- Holds the last bearing of a painting robot's wrist, and the seal in front of it.
- Datum: the front face of the cast wrist body, 130 mm across.
- Body: bore 100 mm, 7 deep; six M4 threads on a circle of 112.
- Bearing: 96 mm outside, its front face 6.5 mm behind the datum. Only the outer ring may be touched, which reaches in to about 91 mm.
- Seal: 85 x 100 x 9 mm, to be centred on the bearing.
- A shaft of 85 mm turns through the middle. Its flange, 118 across, begins 21.5 mm ahead of the datum.
- A gauge with a 4 mm pin needs a hole in the rim, 15.5 mm ahead of the datum and midway between two of the threads.
- Load: 42 N m of tilting from the spray gear.
- Grease must stay in; overspray and solvent wash over the outside.
- 300 a year.

One ring does both jobs. A spigot of 100 mm fits the body's bore and presses on the bearing. It is 7 mm long where the bearing lies 6.5 deep, so the screws clamp the bearing and leave a gap of 0.5 at the face. That gap can't seal, so the spigot has a groove for an O-ring.

The seal's seat is cut in the front of the same ring, and the spigot keeps it on the bearing's axis. The bore of 91 mm stays off the inner ring and leaves 3 mm round the shaft.

The rim is 130 mm, flush with the body, and ends 1 mm short of the turning flange. The M4 heads are sunk so that they clear it too. Tilting adds only 4 x 42 / (6 x 0.112) = 250 N to the worst screw.

It is turned from C45 hollow bar and plated with 8 µm of passivated zinc. Brass plating wouldn't keep rust off: brass is nobler than steel, so the steel rusts at each pore and scratch. Zinc is less noble, and corrodes in the steel's place. The fits hold after plating, so the spigot is turned 0.016 mm smaller and the seal's seat is bored 0.016 mm wider. A shallow groove runs round the rim.

The part in build123d (millimetres):

```python
"""Bearing retainer. z = 0 is the back of its rim, 0.5 ahead of the wrist body's front face; the spigot points to -z."""

import math
from collections import namedtuple
from functools import cache
from build123d import *

SLIP = 0.03
LEAD_IN = 0.5
NIP = 0.5  # left open between rim and body, so that the screws clamp the bearing
CLEARANCE = {3: 3.4, 4: 4.5, 5: 5.5, 6: 6.6, 8: 9, 10: 11, 12: 13.5}


def sin(a):
    return math.sin(math.radians(a))


def cos(a):
    return math.cos(math.radians(a))


def tan(a):
    return math.tan(math.radians(a))


def polar(r, a):
    return r * cos(a), r * sin(a)


def circle_of(d, count, first=0):
    return tuple(polar(d / 2, first + 360 * k / count) for k in range(count))


def oblong(x0, x1, y0, y1, r):
    return [(x0, y0, r), (x1, y0, r), (x1, y1, r), (x0, y1, r)]


def above(x, y, z):
    return Plane((x, y, z), x_dir=(1, 0, 0), z_dir=(0, 0, 1))


def radial(r, a, z):
    """A seat on a cylinder about Z."""
    return Plane((*polar(r, a), z), x_dir=(0, 0, 1), z_dir=(*polar(1, a), 0))


class Belt(list):
    """Circles (x, y, r), anticlockwise, with a taut band round them as the figure's outline."""


Screws = namedtuple("Screws", "d length grip points sink gasket washer", defaults=(0, 0, 0))
Ring = namedtuple("Ring", "bore outside wide")
ONE = [(0, 0)]
J6_SEAL = Ring(85, 100, 9)
ZERO_D, ZERO_DEEP = 4, 6
RETAINER_SCREWS = Screws(4, 20, 13.5, circle_of(112, 6, 30), 8)
RETAINER_PILOT = 100
RETAINER_SPIGOT = 7


def outline(figure, inset=0.0):
    """The face of a Belt, or of corners (x, y, radius), moved inward by inset. A negative radius is a chamfer."""
    bends = []
    if isinstance(figure, Belt):
        if len(figure) == 1:
            return Face(Wire.make_circle(figure[0][2] - inset, above(*figure[0][:2], 0)))
        normals = [math.degrees(math.atan2(b[1] - a[1], b[0] - a[0]) - math.acos((a[2] - b[2]) / math.dist(a[:2], b[:2]))) for a, b in zip(figure, figure[1:] + figure[:1])]
        for k, (x, y, r) in enumerate(figure):
            sweep = (normals[k] - normals[k - 1]) % 360
            bends.append([Vector(x, y) + Vector(polar(r - inset, normals[k - 1] + sweep * f)) for f in (0, 0.5, 1)])
    else:
        points = [Vector(*c[:2]) for c in figure]
        hand = math.copysign(1, sum(a.cross(b).Z for a, b in zip(points, points[1:] + points[:1])))
        for k, p in enumerate(points):
            into, out = (p - points[k - 1]).normalized(), (points[(k + 1) % len(points)] - p).normalized()
            turn = math.degrees(math.atan2(into.cross(out).Z, into.dot(out))) * hand
            p += Vector(0, 0, hand).cross(into + out).normalized() * (inset / cos(turn / 2))
            r = figure[k][2] if len(figure[k]) > 2 else 0
            if r > 0:
                r = max(r - math.copysign(1, turn) * inset, min(r, 3))
                leg = r * tan(abs(turn) / 2)
                bends.append([p - into * leg, p + (out - into).normalized() * (r / cos(turn / 2) - r), p + out * leg])
            else:
                bends.append([p + into * r, p - out * r] if r else [p])
    edges = []
    for bend, following in zip(bends, bends[1:] + bends[:1]):
        if len(bend) > 1:
            edges.append(Edge.make_three_point_arc(*bend) if len(bend) == 3 else Edge.make_line(*bend))
        if (following[0] - bend[-1]).length > 1e-6:
            edges.append(Edge.make_line(bend[-1], following[0]))
    return Face(Wire(edges))


def turn(profile, at=Plane.XY, mode=Mode.ADD, start=0, sweep=360):
    """Revolves corners (r, z) about the z of a plane."""
    return revolve(at.location * Rot(0, 0, start) * Plane.XZ.location * outline(profile), Axis(at.origin, at.z_dir), sweep, mode=mode)


def holes(profile, points, at=Plane.XY):
    """A turned hollow at each point of a plane."""
    hollow = Solid.revolve(Plane.XZ * outline(profile), 360, Axis.Z)
    add([at.location * Pos(x, y) * hollow for x, y in points], mode=Mode.SUBTRACT)


def drill(d, z0, z1, points=ONE, at=Plane.XY):
    holes([(0, z0), (d / 2, z0), (d / 2, z1), (0, z1)], points, at)


def clear(screws, at=Plane.XY, sunk=14):
    """Clearance holes above a joint face, with their counterbores or spot faces."""
    drill(CLEARANCE[screws.d], -1, screws.grip + 1, screws.points, at)
    if screws.sink:
        drill(screws.sink, screws.grip, screws.grip + sunk, screws.points, at)


def blind_hole(spot, d=ZERO_D, deep=ZERO_DEEP):
    """A drilled hole with its point; without sizes, the hole for the gauge's pin."""
    holes([(0, 1), (d / 2, 1), (d / 2, -deep), (0, -deep - 0.3 * d)], ONE, spot)


C = -LEAD_IN  # a chamfered corner of a profile
CORD_SQUEEZED = 1.6
GROOVE_WIDE = 2.7
RETAINER_LONG = 20
# All sizes are those after plating with 0.008 of passivated zinc
RETAINER = [(45.5, -RETAINER_SPIGOT), ((RETAINER_PILOT - SLIP) / 2, -RETAINER_SPIGOT, C), ((RETAINER_PILOT - SLIP) / 2, 0), (65, 0, C), (65, RETAINER_LONG, -1), (J6_SEAL.outside / 2, RETAINER_LONG, C),
            (J6_SEAL.outside / 2, RETAINER_LONG - J6_SEAL.wide), (45.5, RETAINER_LONG - J6_SEAL.wide)]
SPIGOT_GROOVE = (RETAINER_PILOT / 2 - CORD_SQUEEZED, -5, -5 + GROOVE_WIDE)
RETAINER_GROOVE = (64.4, 9, 11)
RETAINER_ZERO = radial(65, 60, 15)


@cache
def make_bearing_retainer():
    with BuildPart() as ring:
        turn(RETAINER)
        for groove in (RETAINER_GROOVE, SPIGOT_GROOVE):
            turn(oblong(70, *groove, 0), mode=Mode.SUBTRACT)
        clear(RETAINER_SCREWS, above(0, 0, -NIP))
        blind_hole(RETAINER_ZERO)
    return ring.part


result = make_bearing_retainer()
```
